In a small exhaust fan for hot, damp air, this piece splits the air leaving through the outlet from the air that goes round again. Take the wheel's axis as datum. The wheel is 280 mm across. The casing's side plates are 260.5 mm apart. Its curved wall, 3 mm thick, ends directly above the axis, where its inner face is 172 mm up. The outlet opens upward at 300 mm above the axis, and its near wall must lie 45 mm to the side. The piece closes the casing between that curved wall and the outlet. Forty-eight are needed a year.

The two edges to be joined lie at right angles, so one fold is enough. A 45 mm leg carries on from the curved wall, and a 128 mm leg runs up to the outlet. The corner between them is the tongue itself. The bend gives it an outside radius of 7 mm, so the air meets a rounded nose and not a cut edge.

The short leg's face is 172 mm from the axis, which leaves 32 mm to the wheel. I use 3.04 mm S235, the gauge of the wall it continues, so that the faces come flush for welding. The blank is lasered, bent to a 4 mm inside radius, and cut 260.5 mm wide to fit between the side plates.

The part in build123d (millimetres):

```python
"""Exhaust tongue.

Z runs along the fold's outside corner, parallel to the wheel's axis, 172 above it and 45 to the side.
X points up to the outlet, and Y back to the end of the curved wall.
"""

import math
from build123d import *

DECK = 3.04
CASING = 4.76
EXHAUST_W = 270
EXHAUST_SCROLL = dict(top=315, mouth=300, radii=(280, 245, 210), outlet=270)


def folded_angle(leg_x, leg_y, length, thick):
    """Sheet folded once, with the outside of its corner on the Z axis."""
    radius = math.ceil(1.25 * thick)
    with BuildPart() as piece:
        with BuildSketch() as section:
            Polygon((0, 0), (leg_x, 0), (leg_x, thick), (thick, thick), (thick, leg_y), (0, leg_y), align=None)
            fillet(section.vertices().sort_by_distance((thick, thick, 0))[0], radius)
            fillet(section.vertices().sort_by_distance((0, 0, 0))[0], radius + thick)
        extrude(amount=length / 2, both=True)
    return piece.part


def spiral(top, mouth, radii, outlet):
    """The three quarter arcs of a scroll (centre, radius, start angle), and the root of its tongue."""
    r1, r2, r3 = radii
    centres = [(0, top - r1), (r1 - r2, top - r1), (r1 - r2, top - r1 - r2 + r3)]
    return list(zip(centres, radii, (90, 0, -90))), (r1 - r2 - r3, centres[2][1])


scroll = EXHAUST_SCROLL
width = EXHAUST_W

_, (u, v) = spiral(**scroll)

result = folded_angle(scroll["mouth"] + u + DECK, scroll["top"] - scroll["outlet"] - v, width - 2 * CASING, DECK)
```
